A magnetic link is needed between the two steel cheek plates of each contactor pole, so that a series coil's field reaches the arc between them.
- Cheeks: inner faces 30 mm apart, each 2 mm thick, with a 7.2 mm hole on the coil's axis. Separate cross bolts pull the cheeks together.
- The link must make good magnetic contact with both cheeks and stay centred.
- Coil: 18 mm bore, live at 380 V, 293 ampere-turns at 160 A, 50 Hz. An insulating sleeve 29.6 mm long must fit between coil and link, with at least 2.5 mm of wall.
- The field must rise and fall with the current and leave little magnetism behind.
- Load: the clamping of the cheeks, and a light arc chute that rests on the sleeve.
- Dry cabinet, 40 °C.
- Three per unit: 36,000 a year.

Low-carbon steel suits both needs here: it carries flux easily and keeps little of it, and it heads cold without cracking. With 36,000 a year and a shape of simple round steps, cold heading in C10C wastes little material. Zinc protects the surface.

The body is 12 mm in diameter. In the coil's 18 mm bore that leaves 3 mm all round, enough for the sleeve's wall and its clearances.

The body is 30 mm long, so its shoulders butt against the inner faces of both cheeks. Flux crosses there through flat steel faces rather than only through the clearance round a pin. The sleeve is 0.4 mm shorter than the body and cannot hold the cheeks off.

A 7 mm spigot at each end enters the cheek's 7.2 mm hole and centres the core. It is 4 mm long and shows 2 mm beyond the plate. The clamped cheeks trap the core by its shoulders, so it needs no thread, rivet or screw.

The model, in build123d:

```python
"""Blowout core."""

from build123d import *

CHEEK_X = 15
CORE_D = 12
SPIGOT_D = 7
SPIGOT_L = 4


def outline(corners):
    """A face through corners (x, y), rounded where one has a radius (x, y, r)."""
    with BuildSketch() as face:
        Polygon(*[corner[:2] for corner in corners], align=None)
        for x, y, radius in (corner for corner in corners if len(corner) == 3):
            fillet(face.vertices().sort_by_distance((x, y, 0))[0], radius)
    return face.sketch


def blowout_core_profile():
    half = [(CORE_D / 2, CHEEK_X), (SPIGOT_D / 2, CHEEK_X), (SPIGOT_D / 2, CHEEK_X + SPIGOT_L, 0.5), (0, CHEEK_X + SPIGOT_L)]
    return [(r, -z, *rest) for r, z, *rest in reversed(half)] + half


profile = blowout_core_profile()

with BuildPart() as solid:
    with BuildSketch(Plane.XZ):
        add(outline(profile))
    revolve(axis=Axis.Z)

result = solid.part
```
